- Closes off two screw terminals on top of a current transformer, so that opening it breaks a seal.
- Datum: centre of the case top, which is 58 x 35 mm; x to the right, z up.
- A plinth 8.7 mm wide, 25.5 mm deep and 4.8 mm high stands there, with an M3 nut between z 0.9 and 3.3.
- The terminals are at x ±15.5, with 9 mm washers and screw heads up to z 7.5, plus the lug's thickness.
- Wires of 1.5 to 4 mm² leave at the front, the back or the right end.
- Its M3 x 6 screw has a head 5.5 mm across and 5.6 mm high, cross-drilled 1.2 mm from front to back, 1.4 mm above its seat, for a sealing wire.
- Room: 20 mm above the case top.
- V-0 plastic; 100,000 a year.

A 6 mm screw has to reach a nut low in the plinth, while the roof must clear the terminal screws. The middle is therefore a trough, with its floor resting on the plinth. The rim stays 0.2 mm off the case, so the screw clamps floor to plinth and doesn't bend the shell.

The cover is 56 x 28.5 x 11.3 mm with 1.2 mm walls, in PC-ABS V0. Two 1 mm barriers straddle the plinth and part the terminals.

Arches 9 mm wide let wires out at front and back, and a 7.5 mm one at the right end. They open at the rim and widen towards it, so the mould needs no slides. They stand 39.8 mm apart, so lugs must be led about 18° outward.

Two walls cross the trough, with 1.7 mm holes in line with the screw's. These open through the floor, so the core can form them.

The part in CadQuery (millimetres):

```python
"""Cover, built with its rim on z = 0, which lies 0.2 mm above the case top."""

import cadquery as cq
from math import radians, tan

CASE_R = 2
DRAFT, SHUT_OFF_DRAFT = 0.5, 3
PLAY = 0.2
RIB_T, ROOT_R = 1, 0.6
COVER_W, COVER_D, COVER_H = 56, 28.5, 11.3
COVER_WALL = 1.2
COVER_EDGE_R = 1.5
ARCH_W, ARCH_H, ARCH_PITCH = 9, 9.4, 39.8
END_ARCH_W, END_ARCH_H = 7.5, 7.5
TRAY_W, TRAY_Z, TRAY_FLARE = 19.4, 5.8, 15
SEAL_WALL_PITCH, SEAL_WALL_T, SEAL_WALL_H = 21, 1.5, 3.5
SEAL_HOLE_W, SEAL_HOLE_H = 1.7, 2
PLINTH_W = 8.7
COVER_THREAD = 3


def pair(pitch):
    return [(-pitch / 2, 0), (pitch / 2, 0)]


def arch(width, height):
    """A round-headed opening that stands on y = 0."""
    spring = height - width / 2
    foot = width / 2 + spring * tan(radians(SHUT_OFF_DRAFT))  # it widens toward its foot
    return (
        cq.Sketch()
        .segment((-width / 2, spring), (-foot, 0))
        .segment((foot, 0))
        .segment((width / 2, spring))
        .arc((width / 2, spring), (0, height), (-width / 2, spring))
        .assemble()
    )


def cover_openings():
    wire_arches = (
        cq.Workplane("XZ")
        .pushPoints(pair(ARCH_PITCH))
        .placeSketch(arch(ARCH_W, ARCH_H))
        .extrude(COVER_D, both=True)
    )
    end_arch = (
        cq.Workplane("YZ")
        .workplane(offset=ARCH_PITCH / 2)
        .placeSketch(arch(END_ARCH_W, END_ARCH_H))
        .extrude(COVER_D / 2)
    )
    return wire_arches.union(end_arch)


def seal_holes():
    """Holes for the sealing wire, open through the tray's floor."""
    bores = (
        cq.Workplane("XZ")
        .pushPoints([(0, TRAY_Z - COVER_WALL)])
        .placeSketch(arch(SEAL_HOLE_W, SEAL_HOLE_H + COVER_WALL))
        .extrude(COVER_D, both=True)
    )
    return (
        cq.Workplane("XY")
        .workplane(offset=TRAY_Z - COVER_WALL)
        .rarray(1, SEAL_WALL_PITCH, 1, 2)
        .rect(2 * SEAL_HOLE_W, SEAL_WALL_T + 2 * PLAY)
        .extrude(SEAL_WALL_H, taper=SHUT_OFF_DRAFT)
        .intersect(bores)
    )


def tray(grow=0):
    """The trough across the middle of the cover."""
    rim = TRAY_W / 2 + COVER_H * tan(radians(TRAY_FLARE))
    trough = (
        cq.Workplane("XZ")
        .polyline([
            (-TRAY_W / 2, TRAY_Z),
            (TRAY_W / 2, TRAY_Z),
            (rim, TRAY_Z + COVER_H),
            (-rim, TRAY_Z + COVER_H),
        ])
        .close()
    )
    if grow:
        trough = trough.offset2D(grow)
    return trough.extrude(COVER_D, both=True)


hollow_outline = (
    cq.Sketch()
    .rect(COVER_W - 2 * COVER_WALL, COVER_D - 2 * COVER_WALL)
    .vertices()
    .fillet(CASE_R - COVER_WALL)
    .reset()
    # Two barriers between the terminals straddle the plinth
    .push(pair(PLINTH_W + 3 * PLAY + RIB_T))
    .rect(RIB_T, COVER_D, mode="s")
    .reset()
)
hollow = (
    cq.Workplane("XY")
    .placeSketch(hollow_outline)
    .extrude(COVER_H - COVER_WALL, taper=DRAFT)
    .cut(tray(COVER_WALL))
    .edges(">Z")
    .fillet(ROOT_R)
)

cover = (
    cq.Workplane("XY")
    .placeSketch(cq.Sketch().rect(COVER_W, COVER_D).vertices().fillet(CASE_R).reset())
    .extrude(COVER_H, taper=DRAFT)
    .cut(tray())
    .edges(">Z")
    .fillet(COVER_EDGE_R)
)
# walls across the tray
seal_walls = (
    cq.Workplane("XY")
    .workplane(offset=TRAY_Z)
    .rarray(1, SEAL_WALL_PITCH, 1, 2)
    .rect(TRAY_W + 2 * SEAL_WALL_T, SEAL_WALL_T)
    .extrude(SEAL_WALL_H, taper=SHUT_OFF_DRAFT)
)
cover = cover.union(seal_walls)
for room in (hollow, cover_openings(), seal_holes()):
    cover = cover.cut(room)
screw_hole = cq.Workplane("XY").circle(COVER_THREAD / 2 + PLAY).extrude(COVER_H)

result = cover.cut(screw_hole)
```
